Torque has to get from a steel gearbox shaft into an acetal belt wheel without crushing the plastic. Design the insert between them; a year's supply is 60,000.

Measured from the gearbox face, the 6 mm shaft sticks out 14 mm. Its last 11 mm carry a flat, 5.5 mm across from flat to far side. The wheel begins 3 mm from the face. Its boss is 16 mm across, and the insert may reach up to 8 mm into it. The wheel's pocket will be moulded to whatever outline you choose, with 0.1 mm of play on each side so that the wheel can align itself. At least 1.3 mm of acetal must remain around it, except at the pocket's short lead-in.

The motor gives 0.7 N m in normal work and 1.4 N m at its limit, in both directions, at 16 rpm. The air inside is damp.

On the shaft's flat alone, 1.4 N m would press on half of a face 3.3 mm wide. Over 7 mm of length that is about 110 MPa, far too much for acetal. The insert moves the load to a larger outline.

A square of 9.5 mm with 1 mm corner radii gives four driving faces. Over the same 7 mm the mean pressure falls to about 5 MPa. A round outline would pass no torque through a loose fit, and this fit must be loose. At the corners about 1.5 mm of acetal remains.

The bore is a D of 6.04 mm, 5.54 mm across the flat. It slides on the shaft, where retaining compound takes up the play. At 7 mm long the hub stays wholly on the shaft's flat.

Outline and bore are the same at every height, so stainless powder can be pressed between flat punches and sintered. The D needs no broaching, and the steel stands the damp.

The part in CadQuery (millimetres):

```python
"""Drive hub. z = 0 is its end toward the gearbox, 3 mm from the gearbox face; z points away from the gearbox."""

import cadquery as cq

HUB_FLATS = 9.5
HUB_L = 7
HUB_PLAY = 0.04
SHAFT_D = 6
SHAFT_FLAT = 5.5


def d_shape(d, flat, length):
    outside_flat = cq.Workplane("XY").center(flat, 0).rect(d, d).extrude(length)
    return cq.Workplane("XY").circle(d / 2).extrude(length).cut(outside_flat)


def hub_room():
    return cq.Workplane("XY").rect(HUB_FLATS, HUB_FLATS).extrude(HUB_L).edges("|Z").fillet(1)


def hub_bore():
    return d_shape(SHAFT_D + HUB_PLAY, SHAFT_FLAT + HUB_PLAY, HUB_L)  # for the 6 mm D shaft


hub = hub_room().cut(hub_bore())

result = hub
```
